Please design the passage that takes a robot vacuum's exhaust from the blower to the louvres in the side wall.

The datum is the end of the blower's spout, on its centre line. The spout is 17 mm wide and 15 mm high outside, with 2 mm corners and a 14 × 12 mm bore, and at least 7 mm of it can be covered. The side wall with the louvres crosses the path at a slant of about 20°, 84 mm away at its nearest point. Along the way there is a wall 11.2 mm to one side of the centre line and another 10.6 mm to the other. On the robot's top side, a plate lies 9.5 mm from the line near the spout. A rest 55 mm out, on the same side and 8.5 mm from the line, can keep the far end from jumping up.

The blower shakes at 14,000 rpm and must not pass this to the shell. The air is filtered and slightly warm. The line has no time for clamps. 60,000 pieces a year.

A rigid tube would carry the blower's vibration into the shell and would need a clamp. Soft TPE answers both: the bore at the mouth is 16.2 × 14.2 mm, 0.4 mm tight on each side of the spout, so the duct grips once it is pushed on over 7 mm.

It is 80 mm long and ends 73 mm beyond the spout. That leaves 11 mm to the nearest point of the side wall, where the air can spread over the louvres.

The piece is moulded on one long core, so inside and outside both taper by 0.6° and the wall stays at 1.9 mm. The far bore is then 14.5 × 12.5 mm, still larger than the spout's 14 × 12, so the taper doesn't throttle the flow. Outside it measures 20 × 18 mm at the wide end and passes between the two walls. At the rest it has narrowed enough to clear it by about 0.15 mm. In use the rest lies above the duct and carries none of its weight; it only keeps the far end from jumping up. The duct needs no more: at a modulus of 3 MPa, its own 9 g make the far end droop by only about 0.3 mm.

The model, in CadQuery:

```python
"""Exhaust duct. z runs from its wide mouth toward the louvres; the datum, the end of the spout, is at z = 7."""

import cadquery as cq

DRAFT = 0.6
STRETCH = 0.4
BLOWER_H = 15
SPOUT_W = 17
DUCT_LENGTH = 80
DUCT_WALL = 1.5


def duct_section(grow):
    return (
        cq.Sketch()
        .rect(SPOUT_W + 2 * grow, BLOWER_H + 2 * grow)
        .vertices()
        .fillet(2 + grow)
        .reset()
    )


outside = cq.Workplane("XY").placeSketch(duct_section(DUCT_WALL)).extrude(DUCT_LENGTH, taper=DRAFT)
bore = cq.Workplane("XY").placeSketch(duct_section(-STRETCH)).extrude(DUCT_LENGTH, taper=DRAFT)

result = outside.cut(bore)
```
